- Large wheel of a servo's second compound gear. It turns about a boss that holds its lower bearing. Heights from the deck:
  - boss: 5.2 mm across, 4.4 mm high, topped by a 4 mm bush collar at 4.6 mm that takes the thrust
  - driving pinion: 9 teeth, module 0.3, 20°, shift +0.5, centres 7.5 mm, teeth from 1.1 to 3.1 mm
  - another wheel below, up to 1.1 mm
  - on the driving pinion's axis: a 4 mm shim from 3.15 mm, a 7.52 mm gear from 3.35 mm and a 12.54 mm wheel from 6.65 mm
- It carries a hardened pinion with toothed stubs, 3.04 mm across and 1.7 mm long, pressed in from above.
- Ratio 41:9; 0.12 N m at stall; tooth force 20 N.
- End float 0.1 mm. Greased. 3,000 a year.

The teeth must mesh below 3.1 mm, yet the hub can only start above the boss at 4.6 mm. So the wheel is a bell: a toothed rim from 1.5 to 2.9 mm, a wall rising round the boss, and a hub on top.

The bell's bore is 5.6 mm, 0.2 mm clear of the boss. Its outside is 7 mm, which leaves 0.24 mm to the neighbouring gear. The rim is 0.4 mm above the wheel below, and the hub ends 0.25 mm under the wheel above. A 9.6 mm recess under the web takes out weight.

One piece has to be hard and soft. The flanks see about 1,200 MPa, so the rim of this 16MnCr5 part is case-hardened. The hub stays soft, so the pinion's stubs can bite into its 3 mm hole. The hole is ground after hardening to run true with the teeth. The blank is turned from bar, then hobbed with 41 teeth.

The model, in build123d:

```python
"""Wheel 2, hub up. Its z = 0 is the rim's lower face, 1.5 mm above the deck."""

from math import acos, cos, pi, radians, sin, tan
from build123d import *

STAGE_2 = (0.3, 9, 41, 0.03)
SHIFT, ADDENDUM = 0.5, 0.9  # in modules; the shift is plus on pinions and minus on wheels
PRESSURE_ANGLE = 20
EDGE = 0.1
WHEEL_2_HOLE = 3
WHEEL_2_T = 1.4
BELL_D, BELL_H, BELL_BORE, BELL_DEPTH = 7, 4.9, 5.6, 3.1  # wheel 2 stands over the bridge boss
BELL_HUB_D, BELL_HUB_H, BELL_RECESS_D, BELL_RECESS_H = 5.4, 1, 9.6, 0.7


def tip_d(module, teeth, shift):
    return module * (teeth + 2 * (ADDENDUM + shift))


def tooth_gaps(module, teeth, shift, backlash):
    """The gaps of an involute gear that has a tooth on +X."""
    pitch_r, alpha = module * teeth / 2, radians(PRESSURE_ANGLE)
    base_r, root_r, outer_r = pitch_r * cos(alpha), pitch_r + module * (shift - 1.25), pitch_r + module * (shift + ADDENDUM + 0.03)
    half_tooth = (module * (pi / 2 + 2 * shift * tan(alpha)) - backlash) / (2 * pitch_r) + tan(alpha) - alpha

    def flank(r, side):
        roll = acos(min(base_r / r, 1))
        a = pi / teeth + side * (pi / teeth - half_tooth + tan(roll) - roll)
        return (r * cos(a), r * sin(a))

    start = max(root_r, base_r)
    radii = [start + (outer_r - start) * (k / 4) ** 1.5 for k in range(5)]
    with BuildSketch() as gap:
        with BuildLine():
            for side in (-1, 1):
                Spline(*[flank(r, side) for r in radii])
                if root_r < base_r:
                    Line(flank(root_r, side), flank(base_r, side))
            RadiusArc(flank(root_r, 1), flank(root_r, -1), root_r)
            RadiusArc(flank(outer_r, 1), flank(outer_r, -1), outer_r)
        make_face()
    with BuildSketch() as gaps:
        with PolarLocations(0, teeth):
            add(gap.sketch)
    return gaps.sketch


def half_section(points):
    """A profile of (radius, height) points, to be revolved about Z."""
    with BuildSketch(Plane.XZ) as section:
        with BuildLine():
            Polyline(*points, close=True)
        make_face()
    return section.sketch


module, _, teeth, backlash = STAGE_2
tip, hole, bell, hub = tip_d(module, teeth, -SHIFT) / 2, WHEEL_2_HOLE / 2, BELL_D / 2, BELL_HUB_D / 2
with BuildPart() as gear:
    revolve(half_section([
        (BELL_RECESS_D / 2, 0), (tip - EDGE, 0), (tip, EDGE), (tip, WHEEL_2_T - EDGE), (tip - EDGE, WHEEL_2_T), (bell, WHEEL_2_T),
        (bell, BELL_H - BELL_HUB_H), (hub, BELL_H - BELL_HUB_H), (hub, BELL_H - EDGE), (hub - EDGE, BELL_H), (hole + EDGE, BELL_H), (hole, BELL_H - EDGE),
        (hole, BELL_DEPTH), (BELL_BORE / 2, BELL_DEPTH), (BELL_BORE / 2, BELL_RECESS_H), (BELL_RECESS_D / 2, BELL_RECESS_H)]), Axis.Z)
    extrude(tooth_gaps(module, teeth, -SHIFT, backlash), WHEEL_2_T, mode=Mode.SUBTRACT)

result = gear.part
```
